- Role: lower housing of a hand-carried blower that also serves as a vacuum's power head; it collects the fan's air.
- Datum: fan axis, at the underside of the impeller's back disc; up is positive, bearings from the front.
- Impeller: 130 mm across; its eye has a lip 54.4 mm outside that ends at −24. It turns at up to 26,000 rpm.
- Motor plate: closes the casing at +36, 224 mm across. 4.2 mm screws from below at radius 102, bearings 0, ±78 and ±128°, and at 39 mm each side, 133 mm behind. The plate arches over the outlet as far as 171 mm back. Its drain gutter hangs into the casing at bearing 105°, 14 mm wide, out to radius 89 and down to +6.5, and empties behind the spiral through a hole at radius 82.
- Blower tools: spigot to the rear, axis at +36, mouth 57 mm outside at 211 mm, widening 0.6° a side; 5 mm lock pin on top, 13 mm from the mouth.
- Vacuum's lid: a soft seal, 180 to 191 mm across, presses on the underside at −25.
- Intake: a 5 mm foam pad and a screwed guard, 148 mm across, at −42. Four 4.2 mm screws from below at radius 42, bearings ±45 and ±135°.
- Keep fingers from the fan. Damp air, motor nearby.
- 150,000 yearly.

The casing has to turn the fan's swirl into one stream. A spiral wall grows from 72 to 96 mm radius round the 65 mm impeller. Its narrow end stands about 5.5 mm off the wheel and forms the cut-off that sends air into the outlet.

A ring round the eye overlaps the impeller's lip by 4.4 mm with a 0.9 mm gap, which limits the air that leaks back.

The floor is flat where the lid's seal presses. Below it, a 148 mm ring, eight spokes and four posts hold the pad and the guard.

The spigot is a full tube only from 162 mm back; ahead of that it is a trough that the motor plate covers. Four upright fins with gaps under 12 mm keep fingers out.

Flame-retardant PP suits a part beside a motor. It is injection-moulded with 2.5 mm walls, and a slide forms the outlet's bore. The outlet's own wall runs from 2 mm at the mouth to about 3.5 mm at the body, since its outside and its bore taper opposite ways. A 4 mm hole drains the dead corner behind the spiral.

The part in CadQuery (millimetres):

```python
"""Fan casing."""

import math
import cadquery as cq

WALL = 2.5
PILOT_42 = 3.3
CLEAR_42 = 4.6
FEET = (45, 135, 225, 315)
PORT_D, PORT_TAPER, LOCK_PIN = 57, 0.6, 13  # mouth of the outlet, for the locking cuff of the 2-1/2 inch blower tools
HEAD_R = 112
HEAD_FLOOR = -25
SEAM = 36
MOTOR_Z = 11
HEAD_SCREWS, HEAD_SCREW_R = (0, 78, -78, 128, -128), 102
OUTLET_D, OUTLET_Y, OUTLET_RING = 58, 211, 162
EAR = [(46, 90), (46, 141), (33, 144), (33, 171), (-33, 171), (-33, 144), (-46, 141), (-46, 90)]
EAR_SCREWS = [(39, 133), (-39, 133)]
INTAKE_R, INTAKE_Z, EYE_R, GUARD_SCREW_R, PAD_T = 74, -42, 28.1, 42, 5
SCROLL = [(155, 72), (100, 76.5), (45, 81), (-45, 88), (-128, 96)]  # bearing and radius, from the cut-off on
GUTTER = 105
VANE_H = 16
OUTLET_AT = cq.Plane(origin=(0, 0, SEAM), xDir=(0, 0, -1), normal=(1, 0, 0))  # its y axis runs along the outlet


def slope(degrees):
    return math.tan(math.radians(degrees))


def turned(points, on="YZ"):
    """Feature: an outline (radius, z), revolved; its seam lies at the rear."""
    return cq.Workplane(on).polyline(points).close().revolve(360, (0, 0, 0), (0, 1, 0))


def bar(u0, u1, v0, v1, z0, z1, draft):
    """Feature: a rectangle, extruded; it narrows by the draft on its way to z1."""
    return (
        cq.Workplane("XY", origin=((u0 + u1) / 2, (v0 + v1) / 2, z0))
        .rect(u1 - u0, v1 - v0)
        .extrude(z1 - z0, taper=draft)
    )


def peg(d, z0, z1, draft=0.6, on="YZ"):
    """Feature: a round boss or hole, d across at z0."""
    return turned([(0, z0), (d / 2, z0), (d / 2 - abs(z1 - z0) * slope(draft), z1), (0, z1)], on)


def around(bearing, r):
    angle = math.radians(bearing - 90)
    return r * math.cos(angle), r * math.sin(angle)


def casing_body(w):
    """The outer form of the casing, moved in by w."""
    lean = 2 / (SEAM - HEAD_FLOOR)
    r = HEAD_R - w * math.hypot(1, lean)
    floor = HEAD_FLOOR + w
    body = (
        turned([(0, SEAM), (0, floor), (r - lean * (SEAM - floor), floor), (r, SEAM)])
        .faces("<Z")
        .edges("%CIRCLE")
        .fillet(8 - w)
    )

    # flutes for the screws, drawn at their wide lower end
    bottom = HEAD_FLOOR - 1
    height = SEAM - WALL + w - bottom
    grow = w + height * slope(0.6)
    side = grow * math.hypot(1, 1 / 15)
    u, v = 97.5 - grow, 5.5 - grow / 15 + side
    outline = (
        cq.Sketch()
        .polygon([(u, -v), (120, -7 - side), (120, 7 + side), (u, v), (u, -v)])
        .vertices("<X")
        .fillet(5 + grow)
    )
    flute = cq.Workplane("XY", origin=(0, 0, bottom)).placeSketch(outline).extrude(height, taper=0.6)
    for a in HEAD_SCREWS:
        body = body.cut(flute.rotate((0, 0, 0), (0, 0, 1), a - 90))

    if w:
        outlet = peg(OUTLET_D - 2 * w, OUTLET_Y, 95, on=OUTLET_AT)
    else:
        outlet = turned(
            [
                (0, 95),
                (OUTLET_D / 2, 95),
                (OUTLET_D / 2, OUTLET_Y - (OUTLET_D - PORT_D) / 2 / slope(PORT_TAPER)),
                (PORT_D / 2, OUTLET_Y),
                (0, OUTLET_Y),
            ],
            OUTLET_AT,
        )
    opening = (
        cq.Workplane("YZ")
        .polyline([(90, SEAM), (OUTLET_RING, SEAM), (OUTLET_RING + 2, 70), (90, 70)])
        .close()
        .extrude(40, both=True)
    )
    return body.union(outlet).cut(opening)


def scroll():
    """The spiral wall that collects the fan's air, and the cut-off that turns it into the outlet."""
    points = [around(a, r) for a, r in SCROLL]
    x, y = points[0]
    wall = (
        cq.Workplane("XY", origin=(0, 0, HEAD_FLOOR + 1))
        .moveTo(x, y)
        .threePointArc(points[1], points[2])
        .tangentArcPoint(points[3], relative=False)
        .tangentArcPoint(points[4], relative=False)
        .offset2D(1.45)
        .extrude(SEAM - HEAD_FLOOR - 1, taper=0.55)
    )
    cut_off = bar(x - 1.2, x + 1.6, y, 108, HEAD_FLOOR + 1, SEAM, 0.55)
    return wall.union(cut_off).intersect(casing_body(1))


gutter_z = MOTOR_Z - 4.7
flare = (SEAM - gutter_z) * slope(1)
gutter = bar(60 - flare, 100 + flare, -6.7 - flare, 6.7 + flare, SEAM, gutter_z, 1)
spiral = scroll().cut(gutter.rotate((0, 0, 0), (0, 0, 1), GUTTER - 90))

# keep fingers out of the outlet
fins = (
    cq.Workplane("XY", origin=(0, 125, SEAM - 30))
    .rarray(13, 1, 4, 1)
    .rect(2.6, 10)
    .extrude(60, taper=0.6)
    .intersect(peg(OUTLET_D - 2, 100, 150, 0, on=OUTLET_AT))
)

ear = (
    cq.Workplane("XY", origin=(0, 0, SEAM))
    .polyline(EAR)
    .close()
    .extrude(-WALL)
    .edges("|Z")
    .edges("<X or >X")
    .edges(">Y")
    .fillet(3)
)

casing = casing_body(0).union(ear).cut(casing_body(WALL)).union(fins).union(spiral)
casing = casing.union(peg(2 * EYE_R + 4, HEAD_FLOOR, -VANE_H - 3.6, 1))  # this ring laps the impeller's eye
casing = casing.cut(peg(2 * EYE_R, HEAD_FLOOR, -VANE_H, -0.6))

# drains the dead room behind the scroll, outside the seat seal
casing = casing.cut(
    cq.Workplane("XY", origin=(0, 0, HEAD_FLOOR))
    .pushPoints([around(GUTTER - 8, 100)])
    .circle(2)
    .extrude(WALL)
)

casing = casing.union(
    turned(
        [
            (INTAKE_R - WALL - 0.2, HEAD_FLOOR),
            (INTAKE_R + 0.2, HEAD_FLOOR),
            (INTAKE_R, INTAKE_Z),
            (INTAKE_R - WALL + 0.2, INTAKE_Z),
        ]
    )
)

# intake grille
grille_bar = bar(10, INTAKE_R - 1, -1, 1, HEAD_FLOOR, INTAKE_Z + PAD_T, 0.8)
for k in range(8):
    casing = casing.union(grille_bar.rotate((0, 0, 0), (0, 0, 1), 45 * k))
casing = casing.union(peg(23, HEAD_FLOOR, INTAKE_Z + PAD_T))
casing = casing.cut(peg(18.5, INTAKE_Z + PAD_T, HEAD_FLOOR - WALL))

for a in FEET:
    foot = (*around(a, GUARD_SCREW_R), 0)
    casing = casing.union(peg(8.8, HEAD_FLOOR, INTAKE_Z).translate(foot))
    casing = casing.cut(peg(PILOT_42, INTAKE_Z, HEAD_FLOOR).translate(foot))

casing = casing.cut(
    cq.Workplane("XY", origin=(0, 0, SEAM))
    .pushPoints([around(a, HEAD_SCREW_R) for a in HEAD_SCREWS] + EAR_SCREWS)
    .circle(CLEAR_42 / 2)
    .extrude(-WALL)
)

lock_pin = peg(5.2, PORT_D / 2 - 1, PORT_D / 2 + 4, 3)
casing = casing.union(lock_pin.translate((0, OUTLET_Y - LOCK_PIN, SEAM)))

result = casing
```
